- Purpose: hold a pan-and-tilt camera head out in front of a subsea vehicle's frame.
- Camera head: 8.2 kg with its lamp. The foot is 100 mm across, with four M8 threads on a 70 mm circle, and stands upright. Its pan axis is the datum.
- Frame side: an upright aluminium plate, 20 mm thick. Its lower edge is level with the camera's foot and runs from 220 to 310 mm behind the pan axis.
- An 8 mm cable comes to the foot from behind and needs somewhere to lie.
- Loads: a 3 g snatch at launch, and up to 50 N m from the pan drive.
- Seawater; the bolts must come out from below.
- Two are needed each year.

The frame plate ends level with the camera's foot, so a flat shelf under both is the shortest link. It is cut by laser from 12 mm 6061-T6 and welded to the plate's lower edge.

At 3 g the head weighs 240 N. On a lever of 220 mm that is 53 N m. The shelf is about 92 mm wide at the front of the weld, which gives 24 MPa, so it needs no rib.

The front is a round of 60 mm radius, leaving a 10 mm rim outside the camera's foot. From there the sides taper to a tail 80 mm wide, which ends 20 mm behind the frame plate and leaves room for a weld on both sides of it. The cable lies on top, beside that plate.

Four 9 mm holes on the 70 mm circle take M8 bolts from below.

The model, in FreeCAD:

```python
"""Camera shelf."""

import math
import FreeCAD as App
import Part
from FreeCAD import Vector


def polar(radius, angle):
    return radius * math.cos(math.radians(angle)), radius * math.sin(math.radians(angle))


def circle_of(count, diameter, start=0):
    return [polar(diameter / 2, start + 360 * k / count) for k in range(count)]


CLEAR = {4: 4.5, 6: 6.6, 8: 9, 10: 11, 12: 13.5, 16: 17.5, 20: 22}
SHEET = 12  # thickness of the shelf
FOOT_SCREWS = circle_of(4, 70, 45)  # M8, under the camera head
CAMERA_X = 2640
CAMERA_FOOT_X = (2330, 2420)


def holes(points, diameter):
    return [Part.makeCylinder(diameter / 2, SHEET + 2, Vector(x, y, -1)) for x, y in points]


# the outline: round the camera head at 60, round the two far corners at 20
corner = Vector(CAMERA_FOOT_X[0] - CAMERA_X, 20, 0)
out = math.degrees(math.atan2(corner.y, corner.x) - math.acos((60 - 20) / corner.Length))
head = Vector(*polar(60, out), 0)
side = corner + Vector(*polar(20, out), 0)
middle = corner + Vector(*polar(20, (out + 180) / 2), 0)
end = corner + Vector(-20, 0, 0)
head_low, side_low, middle_low, end_low = [Vector(p.x, -p.y, 0) for p in (head, side, middle, end)]

outline = Part.Wire([
    Part.Arc(head_low, Vector(60, 0, 0), head).toShape(),
    Part.LineSegment(head, side).toShape(),
    Part.Arc(side, middle, end).toShape(),
    Part.LineSegment(end, end_low).toShape(),
    Part.Arc(end_low, middle_low, side_low).toShape(),
    Part.LineSegment(side_low, head_low).toShape(),
])

part = Part.Face(outline).extrude(Vector(0, 0, SHEET))
for hole in holes(FOOT_SCREWS, CLEAR[8]):
    part = part.cut(hole)

result = part
Part.show(result)
```
